Please design the post that lifts a friction wheel off its track when the user frees the microscope's stage.

The wheel sits on a brass swing arm, 6 mm thick, with a reamed 4 mm hole for the post. A flat bar moves sideways and pushes the arm away through a ball bearing, type 683 (3 x 7 x 3 mm), at the top of the post. The freed stage then slides up to 210 mm by hand, with the bar running along the bearing.

Heights above the arm's upper face:

- bar: 25 to 28 mm
- bearing: 24.5 to 27.5 mm
- roof: 28.05 mm
- fixed plates with 10 mm holes round the post: 4.5 to 22 mm. The post swings 1.3 mm to each side of their centre.

The arm's spring reaches 21 N at 77 mm from the pivot, and the bar pushes at 42.5 mm: 21 x 77 / 42.5 = 38 N. The place is enclosed and gets no regular oiling. Quantity: 100 a year.

The post is a cantilever with a bearing at its tip, and the 10 mm holes limit its thickness. It is turned from drawn stainless 303, which needs no plating on its fitted seats.

The shank is 5 mm thick. At full swing it clears the holes by 5 - 2.5 - 1.3 = 1.2 mm. Under 38 N the tip bends by about 0.04 mm.

The foot is 4.03 mm in diameter and 5.5 mm long, a press fit in the arm. A square lower end, 0.03 mm wider than the hole, would start crooked and shave the brass. That end therefore has a chamfer of 0.3 mm: it enters the hole at 3.43 mm, and the other 5.2 mm of the foot's length grips. The shank's shoulder rests on the arm and sets the bearing's height. The foot is the weakest section: 38 N x 26.25 mm / 6.43 mm³ = 155 MPa, below the roughly 240 MPa at which 303 yields.

At the top, a step 4 mm across and 1 mm high carries the bearing's inner ring and keeps the wider shank away from the outer one. The bearing's seat is 3.005 mm, a light press. Both seats are ground, because their fits are a few hundredths of a millimetre or less. The post ends flush with the bearing, 0.55 mm under the roof.

CAD program (CadQuery, mm):

```python
"""Lift post. Carries the ball bearing that rolls along the back of the clutch bar. The arm's upper face lies at z = -1"""

import cadquery as cq

TIGHT = 0.03
SWING_Z = (-7, -1)
LIFT_ROLLER = (7, 3, 3)
LIFT_ROLLER_Z = 23.5
LIFT_POST_D = 5
LIFT_POST_SEAT = 4
LIFT_POST_LEAD = 0.3  # chamfer that starts the foot straight in its hole
LIFT_ROLLER_SEAT = LIFT_ROLLER[1] + 0.005  # m5

_, seat, width = LIFT_ROLLER
start = SWING_Z[0] + 0.5

result = (
    cq.Workplane("XY", origin=(0, 0, start))
    .circle((LIFT_POST_SEAT + TIGHT) / 2)
    .extrude(SWING_Z[1] - start)
    .faces(">Z")
    .workplane()
    .circle(LIFT_POST_D / 2)
    .extrude(LIFT_ROLLER_Z - 1 - SWING_Z[1])
    .faces(">Z")
    .workplane()
    .circle((seat + 1) / 2)
    .extrude(1)
    .faces(">Z")
    .workplane()
    .circle(LIFT_ROLLER_SEAT / 2)
    .extrude(width)
    .faces("<Z")
    .chamfer(LIFT_POST_LEAD)
)
```
